A servo motor in a robot's elbow drives a gear through an HTD toothed belt, with round teeth, of 3 mm pitch, 6 mm wide. This part is the motor's pulley. The driven pulley has 54 teeth, and the motor must turn 1.5 times as fast. The motor's shaft is 11 mm in diameter and 25 mm long, with a 4 mm key and a 0.5 mm flat opposite. The belt's middle runs 18.25 mm from the motor's face. The driven pulley already guides the belt's edge that is away from the motor. Peak torque is 1.2 N·m, in both directions, at up to 5,250 rpm. One goes into each robot, 1,500 a year.

The ratio sets 54 / 1.5 = 36 teeth, which gives a tip diameter of 33.6 mm. At peak the belt pulls with 1.2 N·m / 17.2 mm = 70 N, so aluminium 6061-T6 is ample and keeps the inertia low. The pulley is turned from bar, its round-bottomed grooves are milled 2 mm wide and 1.25 mm deep, and it is anodised against wear.

The driven pulley holds the far edge of the belt, so one rim, 1 mm thick and 2 mm high, on the motor's side is enough. The toothed part is 6.5 mm wide for the 6 mm belt, and the whole pulley is 7.5 mm.

A broached keyway carries the reversing torque: 218 N on about 12 mm² is 18 MPa. An M3 set screw on the shaft's flat only holds the pulley endwise. Its thread starts in a tooth groove, and a 4 mm screw ends well below the belt, so no separate hub is needed.

The part in build123d (millimetres):

```python
"""Motor pulley. z = 0 is the rim's outer face, 14 mm from the motor's face; +z points away from the motor."""

import math
from typing import NamedTuple
from build123d import *

X = Vector(1, 0, 0)
PITCH = {3: 0.5, 4: 0.7, 5: 0.8, 6: 1, 8: 1.25, 10: 1.5, 12: 1.75}
KEYS = {8: (2, 1), 11: (4, 1.8), 19: (6, 2.8), 22: (6, 2.8), 38: (4, 1.8)}  # DIN 6885 by shaft: width, depth in the hub; 38 is a hollow shaft, with a smaller key than the standard's


class Cut(NamedTuple):
    """A machined feature. It goes in from its spots against `out`; a pass is the floor that a cutter leaves along them."""

    name: str
    kind: str  # drill, tap, ream, bore or pass
    spots: list
    out: Vector
    d: float
    depth: float
    lead: float = 0  # chamfer at the mouth of a seat
    cored: float = 0  # diameter that is open before the cut
    above: float = 0  # metal over the mouth
    fine: float = 0  # pitch of a thread that isn't coarse

    def pitch(self):
        return self.fine or PITCH[self.d]

    def moved(self, place):
        return self._replace(spots=[at(place, p) for p in self.spots], out=way(place, self.out))


def at(place, *point):
    return (place * Pos(Vector(*point))).position


def way(place, direction):
    return at(place, direction) - place.position


def outline(points, radius=0):
    """A polygon with round corners; a third number at a point is its own radius."""
    with BuildSketch() as sketch:
        area = sum(a[0] * b[1] - a[1] * b[0] for a, b in zip(points, points[1:] + points[:1]))
        Polygon(*[p[:2] for p in (points if area > 0 else points[::-1])], align=None)
        for u, v, r in ((*p, radius)[:3] for p in points):
            if r:
                fillet(sketch.vertices().sort_by_distance((u, v, 0))[0], r)
    return sketch.sketch


def oblong(u0, u1, v0, v1, radius=0):
    return outline([(u0, v0), (u1, v0), (u1, v1), (u0, v1)], radius)


def corners(profile):
    """The points (r, z) of a turned profile; a third number at a point is its chamfer."""
    points = []
    for before, p, after in zip(profile[-1:] + profile, profile, profile[1:] + profile[:1]):
        if len(p) == 2:
            points.append(p)
            continue
        for q in (before, after):
            share = p[2] / math.dist(p[:2], q[:2])
            points.append((p[0] + (q[0] - p[0]) * share, p[1] + (q[1] - p[1]) * share))
    return points


def turned(profile):
    """Half the section of a piece that is revolved about z."""
    return Plane.XZ * outline(corners(profile))


def pilot(cut):
    """Diameter and full depth of the drill under a hole."""
    if cut.kind == "tap":
        return round(cut.d - cut.pitch() + 0.01, 1), cut.depth + 2 * cut.pitch()
    return (round(cut.d - 0.2, 1), cut.depth + 1) if cut.kind == "ream" else (cut.d, cut.depth)


def swept(cut):
    """The room that a machined feature takes out."""
    if cut.kind == "pass":
        floor = Plane(cut.spots[0], z_dir=cut.out)
        path = [floor.to_local_coords(p) for p in cut.spots]
        with BuildSketch() as track:
            for a, b in zip(path, path[1:]):
                with Locations(((a.X + b.X) / 2, (a.Y + b.Y) / 2)):
                    SlotCenterToCenter((b - a).length, cut.d, rotation=math.degrees(math.atan2(b.Y - a.Y, b.X - a.X)))
        return [Solid.extrude(floor * face, cut.out * cut.depth) for face in track.faces()]
    r = cut.d / 2
    profile = [(0, cut.above), (r + cut.lead, cut.above)]
    profile += [(r + cut.lead, 0)] * bool(cut.lead and cut.above) + [(r, -cut.lead)] * bool(cut.lead) + [(r, -cut.depth)]
    if cut.kind == "bore":
        profile.append((0, -cut.depth))
    else:
        d, depth = pilot(cut)
        profile += [(d / 2, -cut.depth), (d / 2, -depth)] * (d < cut.d) + [(0, -depth - d / 2 * math.tan(math.radians(20)))]
    tool = Solid.revolve(Face(Wire.make_polygon([(u, 0, v) for u, v in profile])), 360, Axis.Z)
    return [Plane(p, z_dir=cut.out) * tool for p in cut.spots]


def machine(cuts):
    """Takes holes, seats and faces out of the piece that is being built."""
    add([room for cut in cuts for room in swept(cut)], mode=Mode.SUBTRACT)


def keyway(shaft, z0, z1):
    """The groove in a hub, toward -x."""
    width, depth = KEYS[shaft]
    return extrude(Plane.XY.offset(z0) * oblong(-shaft / 2 - depth, 0, -width / 2, width / 2), z1 - z0, mode=Mode.PRIVATE)


class Motor(NamedTuple):
    square: float
    spigot: float
    circle: float
    screw: int
    flange: float
    shaft: float
    shaft_length: float
    stator: float
    brake: float
    encoder: float
    cap: float
    end_screw: int = 0


WRIST_MOTOR = Motor(60, 50, 70, 4, 6, 8, 25, 42, 24, 17, 50)  # the smaller motors of the robot's wrist
J4_MOTOR = WRIST_MOTOR._replace(shaft=11, stator=56)  # twice the torque, for the drag of the hollow gear's seals
BELT_PITCH = 3
PITCH_LINE = 0.38
PULLEY_TEETH_WIDE, PULLEY_RIM, PULLEY_RIM_HEIGHT, GROOVE_D, GROOVE_DEPTH = 6.5, 1, 2, 2, 1.25
MIDDLE_PULLEY = 36


def tip_radius(teeth):
    return round(teeth * BELT_PITCH / (2 * math.pi) - PITCH_LINE, 2)


def pulley_profile(teeth, bore):
    tip, wide = tip_radius(teeth), PULLEY_RIM + PULLEY_TEETH_WIDE
    return [(bore / 2, 0, 0.3), (tip + PULLEY_RIM_HEIGHT, 0), (tip + PULLEY_RIM_HEIGHT, PULLEY_RIM), (tip, PULLEY_RIM), (tip, wide), (bore / 2, wide, 0.3)]


PULLEY_MIDDLE = PULLEY_RIM + PULLEY_TEETH_WIDE / 2


def pulley_thread(teeth, bore):
    return Cut("set screw thread", "tap", [Vector(tip_radius(teeth), 0, PULLEY_MIDDLE)], X, 3, tip_radius(teeth) - bore / 2 + 1.5)


teeth = MIDDLE_PULLEY
bore = J4_MOTOR.shaft

with BuildPart() as wheel:
    revolve(turned(pulley_profile(teeth, bore)), Axis.Z)
    with BuildSketch(Plane.XY.offset(PULLEY_RIM)):
        with PolarLocations(tip_radius(teeth) - GROOVE_DEPTH + GROOVE_D, teeth):
            SlotCenterToCenter(GROOVE_D, GROOVE_D)
    extrude(amount=PULLEY_TEETH_WIDE, mode=Mode.SUBTRACT)
    add(keyway(bore, 0, PULLEY_RIM + PULLEY_TEETH_WIDE), mode=Mode.SUBTRACT)
    machine([pulley_thread(teeth, bore)])

result = wheel.part
```
